One level plate closes a robot's chassis box and carries the frame of its body. All places are from the robot's centre. The box's rim, 123 mm to each side at the rear, has M5 threads at (−311, ±60), (−150, ±169), (0, ±169), (135, ±169) and (311, ±109). Posts stand at x = 162 and −290, y = ±248; their feet have M6 threads at y = ±210, 13 mm before and behind each post. Shells hang below on M4 screws at y = ±242, x = −245, −110, 12, 118 and 270, and at x = 340, y = ±50 and ±150. The battery (x = −186 to 114, y = ±100) must lift out, and a contactor at (−236, 10) be reached. Over both goes a gasketed cover, 407 × 256 mm, on M4 screws at (−263, ±60), (−140, ±120), (0, ±120) and (128, ±102). Two M32 glands sit at (165, ±70), a 60 mm fan at (265, −180) and an air inlet at (−228, 170). Each rear post presses with 160 N. Rain may reach it; 40 a year.

Everything here is holes in a flat plate, so I laser-cut it from 3 mm 5052 sheet, which resists weather without paint. It measures 702 × 544 mm, with corners of 80 mm radius.

The opening over the battery is 375 × 224 mm. That leaves 12 mm at each side of the battery and reaches back over the contactor. Fan and inlet each get five slots, 4.5 mm wide, instead of one large hole. The holes for the shells' and the cover's M4 screws are 5.4 mm, to take pressed-in nuts, because 3 mm of aluminium is a poor thread for screws that are often undone.

The rear posts are the weak spot. They stand 125 mm outside the rim: 160 N × 125 mm = 20 N m. On a strip 150 mm wide that gives about 90 MPa. Three times as much on a bump would pass the alloy's yield of about 193 MPa, unless the welded frame keeps the feet level. I'd test that first.

The model, in CadQuery:

```python
"""Deck."""

import cadquery as cq

FRONT, REAR, LEFT, RIGHT = 1, -1, 1, -1
SIDES = (LEFT, RIGHT)
CORNERS = [(FRONT, LEFT), (FRONT, RIGHT), (REAR, LEFT), (REAR, RIGHT)]
THICK = 3.04
CLEAR = {3: 3.4, 4: 4.5, 5: 5.5, 6: 6.6, 8: 9}
CLINCH = {4: (5.4, 7.9, 2)}  # shank, body, height
POLE_X = 162
RIM_SCREWS = [(x, s * y) for x, y in ((-311, 60), (-150, 169), (0, 169), (135, 169), (311, 109)) for s in SIDES]
DECK_X, DECK_HALF_W, DECK_R = (-348, 354), 272, 80
HATCH_X, HATCH_W, HATCH_LAP = (-255, 120), 224, 16  # over battery, main fuse and contactor
HATCH_SCREWS = [(x, s * y) for s in SIDES for x, y in ((HATCH_X[0] - HATCH_LAP / 2, 60), (HATCH_X[1] + HATCH_LAP / 2, 102), (-140, (HATCH_W + HATCH_LAP) / 2), (0, (HATCH_W + HATCH_LAP) / 2))]
GLANDS = [(165, s * 70) for s in SIDES]
GLAND_D = 32
FAN_AT = (265, -180)
FAN_PITCH = 50
VENT_AT = (-228, 170)
FAN_SCREWS = [(FAN_AT[0] + s * FAN_PITCH / 2, FAN_AT[1] + s * FAN_PITCH / 2) for s in SIDES]
SKIRT_SCREW_X, SKIRT_SCREW_Y = (-245, -110, 12), 242
SKIRT_SCREWS = [(x, s * SKIRT_SCREW_Y) for s in SIDES for x in SKIRT_SCREW_X]
APRON_SCREWS = [(340, y) for y in (-150, -50, 50, 150)]
NOSE_SCREWS = [(x, s * SKIRT_SCREW_Y) for s in SIDES for x in (118, 270)]
POST_X = {FRONT: POLE_X, REAR: -290}
FOOT_SCREW_X = 13
FOOT_SCREW_Y = 210
FOOT_SCREWS = [(POST_X[e] + d * FOOT_SCREW_X, s * FOOT_SCREW_Y) for e, s in CORNERS for d in (1, -1)]
SLOTS = [(x, y + 8 * i) for x, y in (FAN_AT, VENT_AT) for i in range(-2, 3)]

hatch = (
    cq.Workplane("XY")
    .center(sum(HATCH_X) / 2, 0)
    .rect(HATCH_X[1] - HATCH_X[0], HATCH_W)
    .extrude(THICK)
    .edges("|Z")
    .fillet(8)
)

deck = (
    cq.Workplane("XY")
    .center(sum(DECK_X) / 2, 0)
    .rect(DECK_X[1] - DECK_X[0], 2 * DECK_HALF_W)
    .extrude(THICK)
    .edges("|Z")
    .fillet(DECK_R)
    .cut(hatch)
)

for spots, d in (
    (RIM_SCREWS, CLEAR[5]),
    (FOOT_SCREWS, CLEAR[6]),
    (FAN_SCREWS, CLEAR[4]),
    (GLANDS, GLAND_D + 0.5),
    (HATCH_SCREWS + SKIRT_SCREWS + NOSE_SCREWS + APRON_SCREWS, CLINCH[4][0]),
):
    deck = deck.faces(">Z").workplane(origin=(0, 0, THICK)).pushPoints(spots).hole(d)

deck = deck.faces(">Z").workplane(origin=(0, 0, THICK)).pushPoints(SLOTS).slot2D(40, 4.5).cutThruAll()

result = deck
```
